This is one half of a current transformer's insulating housing, split square to the bar; 20,000 a year. Sizes are from the window's axis and the split. The bar is 100 mm high and 12 mm thick, its centre line 0.5 mm to one side; a clamp strip, 12.6 × 2.5 mm, bears 50.3 mm to the other side, with 400 N between them on each half. Half a coil inside has 108 mm bore, 133.5 mm outside and 14.9 mm depth. M5 square nuts under saddle-shaped terminal plates sit 25.5 mm to each side, tops 73.5 mm up. An M4 nut between them, top 75 mm up, holds a cover 27 mm wide inside. Two foot tongues, 14 × 1.5 × 14.5 mm, enter 18.5 mm to each side, 69.6 mm down; the panel is 73.5 mm down. Four 3.5 mm screws stand at 58 and 61 mm. Round the window the other half has a 1.3 mm skin with a 12.15 mm deep recess behind it. Bar to coil needs 12 mm creepage; flame rating V-0.

Flame-retardant polycarbonate insulates and meets V-0, and injection moulding forms all the seats in one shot. Walls are 2.5 mm, and the nut pockets open to the split so the tool needs no slides there.

The creepage decides the window edge. An unbroken lip, 12 mm long and 1.3 mm thick at its root, enters the other half's recess. The path runs 1.4 mm out, 12 mm along and 1 mm over the tip: over 14 mm.

The window is drafted, so a bar pushed against its bare wall would touch only near the split. Two level lands, 4 mm high and 19.5 mm long, carry it instead, at 400/156 = 2.6 MPa. Opposite, two ribs leave 2.8 mm for the 2.5 mm strip, so it stays in place when loosened.

The foot slots are closed sockets with crush ribs 1.4 mm apart, which grip the 1.5 mm tongues. Two level runners under the drafted bottom stand flat on the panel.

CAD program (build123d, mm):

```python
"""Rear case half."""

from math import atan2, degrees, hypot, radians, tan
from build123d import *

CASE_W, CASE_H, CASE_R = 140, 147, 13
HALF_T, EDGE_R = 19.5, 3
WALL, RIB = 2.5, 1.6
DRAFT, BORE_DRAFT = 1, 0.7
PLAY, GRIP = 0.15, 0.1  # clearance a side; interference across a press fit
TOP = CASE_H / 2
FLOOR = HALF_T - WALL
WINDOW_D, NOTCH_W, NOTCH_SPAN, NOTCH_R = 91, 13, 100.6, 0.3  # CT window for a bar 100 x 12 on edge, or 100 x 10 flat
WINDOW_WALL, LAP, SKIN_T, LIP_T = 2.7, 12, 1.3, 1.3  # the walls overlap all round: over 14 of creepage from bar to coil
SEAT_W, GUIDE_W, RUNNER_X, RUNNER_W = 4, 0.8, 45, 1.5
PLINTH_W, PLINTH_H, PLINTH_T = 36.5, 4, 13.2
BOSS_X, BOSS_Y, WELL_D = 58, 61, 8
BOSS_D, PILOT_D, CASE_HOLE_D = 8, 3.1, 3.9  # for 3.5 tapping screws
CORE_ID = 117.5
CORE_OD = 124
CORE_R = (CORE_ID + CORE_OD) / 4
GROOVE_W = (CORE_OD - CORE_ID) / 2 + 0.5
CUP_WALL = 0.8
CUP_W = GROOVE_W + 2 * CUP_WALL
WINDING_T = 3
BOW = 0.4
WRAP_T = 0.3
COIL_R = CORE_R + CUP_W / 2 + BOW + WINDING_T + WRAP_T
COIL_PLAY = 0.6
BAR_W = 100
STRIP_T = 2.5
KEEPER_H, KEEPER_L, STRIP_FLOAT = 1.2, 15, 0.3  # ribs that keep the loosened strip in its notch
FOOT_Y = 18.5
FOOT_W = 14
FOOT_T = 1.5
FOOT_RISE = 3
TONGUE_L, TONGUE_PLAY, SOCKET_WALL = 14.5, 0.15, 2
CRUSH_W, CRUSH_PITCH = 0.6, 7  # ribs in each socket that grip the tongue
FOOT_LIFT = 0.15  # of the soles, so that the panel screws pull the case down on its runners
SOCKET_Y = FOOT_LIFT + FOOT_RISE + FOOT_T / 2 - TOP
TERMINAL_Y = 25.5
TERMINAL_D = 5
TERMINAL_HOLE_D = 5.3
PLATE_L, PLATE_W, PLATE_T, PLATE_BEND_R = 13, 12, 1, 0.8  # it straddles the nut's housing
TAIL_L = 9
EAR_W = 16
EAR_H = 2
LUG_W = 5
EAR_Z = -(WALL + EAR_W - PLATE_W) / 2
LEG = [(PLATE_W / 2, -WALL / 2), (EAR_W / 2, EAR_Z), (EAR_W / 2, EAR_Z - EAR_H)]  # half width, height
TAIL = [*LEG, (LUG_W / 2, EAR_Z - EAR_H), (LUG_W / 2, -TAIL_L)]
CORNER_R = 0.6  # of stamped outlines
SEAL_D = 4
SEAL_HOLE_D = 4.5
NUTS = {4: (7, 3.2), 5: (8, 4)}  # DIN 557 square nuts: across flats, height
WELLS = [(BOSS_X, BOSS_Y), (-BOSS_X, -BOSS_Y)]
BOSSES = [(-BOSS_X, BOSS_Y), (BOSS_X, -BOSS_Y)]
NUT_SEATS = [  # thread, screw hole, place along the top, level of the nut's upper face
    (TERMINAL_D, TERMINAL_HOLE_D, TERMINAL_Y, TOP),
    (TERMINAL_D, TERMINAL_HOLE_D, -TERMINAL_Y, TOP),
    (SEAL_D, SEAL_HOLE_D, 0, TOP + PLINTH_H - WALL),
]
SIDES = (1, -1)


def window_outline(grow=0):
    """The round window with its four notches, larger all round by grow."""
    with BuildSketch() as outline:
        Circle(WINDOW_D / 2 + grow)
        for turn in (0, 90):
            RectangleRounded(NOTCH_SPAN + 2 * grow, NOTCH_W + 2 * grow, NOTCH_R + grow, rotation=turn)
        fillet(outline.vertices().sort_by_distance((0, 0))[:8], NOTCH_R + grow / 2)
    return outline.sketch


def window_plug(grow=0):
    """The window from seam to face; it widens toward the face."""
    with BuildPart() as plug:
        extrude(window_outline(grow), HALF_T)
        draft(plug.faces().filter_by(Plane.XY, reverse=True), Plane.XY, -BORE_DRAFT)
    return plug.part


def case_outside(side):
    """A case half before it is hollowed: seam on z = 0, face up, y toward the terminals; side is the way the bar is pressed."""
    with BuildPart() as body:
        with BuildSketch():
            RectangleRounded(CASE_W, CASE_H, CASE_R)
        extrude(amount=HALF_T, taper=DRAFT)
        fillet(body.edges().group_by(Axis.Z)[-1], EDGE_R)
        # Plinth: carries the label and keeps the cover from turning
        with BuildSketch(), Locations((0, TOP)):
            RectangleRounded(PLINTH_W, 2 * PLINTH_H, 0.8)
        extrude(amount=PLINTH_T, taper=DRAFT)
        # Two level runners under the drafted bottom stand flat on the panel
        with BuildSketch(), Locations((0, WALL / 2 - TOP)), GridLocations(2 * RUNNER_X, 0, 2, 1):
            Rectangle(RUNNER_W, WALL)
        extrude(amount=HALF_T - EDGE_R)
        add(window_plug(), mode=Mode.SUBTRACT)
        # Level lands in the drafted upright notches: the bar is pressed flat on the far walls and guided on the floors
        with BuildSketch():
            with Locations((side * (NOTCH_W + SKIN_T) / 2, 0)), GridLocations(0, BAR_W - SEAT_W, 1, 2):
                Rectangle(SKIN_T, SEAT_W)
            with GridLocations(0, NOTCH_SPAN + SKIN_T, 1, 2):
                Rectangle(GUIDE_W, SKIN_T)
        extrude(amount=HALF_T)
    return body.part


def case_room():
    # The hollow of a case half, open to the seam
    with BuildPart() as room:
        with BuildSketch():
            RectangleRounded(CASE_W - 2 * WALL, CASE_H - 2 * WALL, CASE_R - WALL)
        extrude(amount=FLOOR, taper=DRAFT)
        add(window_plug(WINDOW_WALL), mode=Mode.SUBTRACT)
        fillet(room.edges().group_by(Axis.Z)[-1], 0.6)
        with BuildSketch(), Locations((0, TOP - WALL)):
            Rectangle(PLINTH_W - 2 * WALL, 2 * PLINTH_H)
        extrude(amount=PLINTH_T - WALL, taper=DRAFT)
        # Screw wells and bosses
        with BuildSketch(Plane.XY.offset(FLOOR)):
            with Locations(WELLS):
                Circle(WELL_D / 2 + RIB)
            with Locations(BOSSES):
                Circle(BOSS_D / 2)
        extrude(amount=-FLOOR, taper=BORE_DRAFT, mode=Mode.SUBTRACT)
        # Corner ribs centre the coil
        rib_l = hypot(BOSS_X, BOSS_Y) - COIL_R - COIL_PLAY
        with BuildSketch(Plane.XY.offset(FLOOR)):
            for x, y in WELLS + BOSSES:
                with PolarLocations(COIL_R + COIL_PLAY + rib_l / 2, 1, degrees(atan2(y, x))):
                    Rectangle(rib_l, RIB)
        extrude(amount=-0.7 * FLOOR, taper=BORE_DRAFT, mode=Mode.SUBTRACT)
        # Closed sockets for the feet
        with BuildSketch(Plane.XY.offset(FLOOR)), Locations((0, SOCKET_Y)), GridLocations(2 * FOOT_Y, 0, 2, 1):
            Rectangle(FOOT_W + 2 * SOCKET_WALL, FOOT_T + 2 * SOCKET_WALL)
        extrude(amount=-TONGUE_L, taper=DRAFT, mode=Mode.SUBTRACT)
        # Each terminal nut lies in a close housing, and reaches up through the wall to the plate that straddles it
        flats, height = NUTS[TERMINAL_D]
        for x in (TERMINAL_Y, -TERMINAL_Y):
            with BuildSketch(Plane.XY.offset(FLOOR)), Locations((x, TOP - height)):
                Rectangle(PLATE_L - 2 * PLATE_T, height)
            extrude(amount=-FLOOR, taper=BORE_DRAFT, mode=Mode.SUBTRACT)
            for high, deep in ((height + PLAY - WALL, FLOOR), (height + 2 * PLAY, flats / 2 + PLAY)):
                with BuildSketch(), Locations((x, TOP - height - PLAY)):
                    Rectangle(flats + 2 * PLAY, high, align=(Align.CENTER, Align.MIN))
                extrude(amount=deep, taper=DRAFT)
            with Locations(Location((x, TOP, 0), (-90, 0, 0))):
                add(split(saddle(GRIP), Plane.XZ, mode=Mode.PRIVATE))
        # The sealing nut lies on a shelf, and two cheeks keep it from turning
        flats, height = NUTS[SEAL_D]
        middle = TOP + PLINTH_H - WALL - height / 2
        with BuildSketch(Plane.XY.offset(PLINTH_T - WALL)), Locations((0, middle)), GridLocations(flats + RIB + 2 * PLAY, 0, 2, 1):
            Rectangle(RIB + PLAY, height + RIB)
        extrude(amount=WALL - PLINTH_T, taper=BORE_DRAFT, mode=Mode.SUBTRACT)
        with BuildSketch(Plane.XY.offset(FLOOR)), Locations((0, middle - (height + RIB) / 2 - PLAY)):
            Rectangle(flats + 2.5 * RIB, RIB + 2 * PLAY)
        extrude(amount=-FLOOR, taper=BORE_DRAFT, mode=Mode.SUBTRACT)
        # A rib behind each nut, and room for its screw
        for thread, hole, x, level in NUT_SEATS:
            flats, height = NUTS[thread]
            with BuildSketch(Plane.XY.offset(FLOOR)), Locations((x, level - height / 2)):
                Rectangle(RIB + 2 * PLAY, height + RIB)
            extrude(amount=flats / 2 + PLAY - FLOOR, taper=BORE_DRAFT, mode=Mode.SUBTRACT)
            with BuildSketch(Plane((x, level, 0), x_dir=(0, 0, -1), z_dir=(0, 1, 0))):
                Circle(hole / 2)
            extrude(amount=height + WALL, both=True)
        # Pilot holes
        with BuildSketch(), Locations(BOSSES):
            Circle(PILOT_D / 2)
        extrude(amount=FLOOR, taper=BORE_DRAFT)
    return room.part


def case_sockets():
    """What opens to the face of a case half: two screw wells and two foot slots."""
    with BuildPart() as sockets:
        with BuildSketch(Plane.XY.offset(HALF_T)), Locations(WELLS):
            Circle(WELL_D / 2)
        extrude(amount=-FLOOR, taper=BORE_DRAFT)
        with BuildSketch(), Locations(WELLS):
            Circle(CASE_HOLE_D / 2)
        extrude(amount=WALL)
        # Foot slots
        mouth = 2 * (TONGUE_L * tan(radians(BORE_DRAFT)) + TONGUE_PLAY)
        with BuildSketch(Plane.XY.offset(HALF_T)), Locations((0, SOCKET_Y)), GridLocations(2 * FOOT_Y, 0, 2, 1):
            Rectangle(FOOT_W + mouth, FOOT_T + mouth)
        extrude(amount=-TONGUE_L, taper=BORE_DRAFT)
        # Level crush ribs on floor and roof, with a lead-in at the mouth
        crest, end = (FOOT_T - GRIP) / 2, HALF_T - TONGUE_L
        with BuildSketch(mode=Mode.PRIVATE) as ribs:
            Polygon((crest, end), (FOOT_T, end), (FOOT_T, HALF_T), (crest, HALF_T - EDGE_R), align=None)
            mirror(about=Plane.YZ)
        with BuildSketch(*[Plane.YZ.offset(s * FOOT_Y + t * CRUSH_PITCH / 2) for s in SIDES for t in SIDES]), Locations((SOCKET_Y, 0)):
            add(ribs.sketch)
        extrude(amount=CRUSH_W / 2, both=True, mode=Mode.SUBTRACT)
    return sockets.part


def case_shell(side):
    """What both halves share; the rear one is turned about the upright."""
    with BuildPart() as shell:
        add(case_outside(side))
        add(case_room(), mode=Mode.SUBTRACT)
        add(case_sockets(), mode=Mode.SUBTRACT)
    return shell.part


def strip_keepers():
    # Two ribs along the walls of one side notch; the clamp strip slides in behind them
    with BuildPart() as keepers:
        with BuildSketch(), Locations((STRIP_T + STRIP_FLOAT + (RIB - NOTCH_SPAN) / 2, 0)), GridLocations(0, NOTCH_W, 1, 2):
            Rectangle(RIB, 2 * KEEPER_H)
        extrude(amount=KEEPER_L, taper=BORE_DRAFT)
    return keepers.part


def saddle(less=0):
    """The terminal plate without its holes; made smaller by the grip, it is its own seat in the case."""
    leg, level, neck = (PLATE_L - PLATE_T - less) / 2, PLATE_T / 2, -PLATE_BEND_R - 0.1
    with BuildPart() as body:
        with BuildSketch(Plane.XZ):
            with BuildLine():
                FilletPolyline((-leg, neck), (-leg, level), (leg, level), (leg, neck), radius=PLATE_BEND_R + PLATE_T / 2)
            trace(line_width=PLATE_T)
        extrude(amount=(PLATE_W - less) / 2, both=True)
        for x, corners in ((-leg, LEG), (leg, TAIL)):
            side = [(y - less / 2, z) for y, z in ((PLATE_W / 2, neck), *corners)]
            with BuildSketch(Plane.YZ.offset(x)):
                with BuildLine():
                    outline = FilletPolyline(*[(-y, z) for y, z in side], *side[::-1], radius=CORNER_R)
                    Line(outline @ 1, outline @ 0)
                make_face()
            extrude(amount=PLATE_T / 2, both=True)
    return body.part


# Turned to face the other half, its screw wells meet that half's bosses
with BuildPart() as half:
    add(case_shell(1))
    add(strip_keepers())
    # Unbroken lip all round the window
    with BuildPart() as lip:
        extrude(window_outline(WINDOW_WALL) - window_outline(WINDOW_WALL - LIP_T), -LAP)
        draft(lip.faces().filter_by(Plane.XY, reverse=True), Plane.XY, -BORE_DRAFT)

result = half.part
```
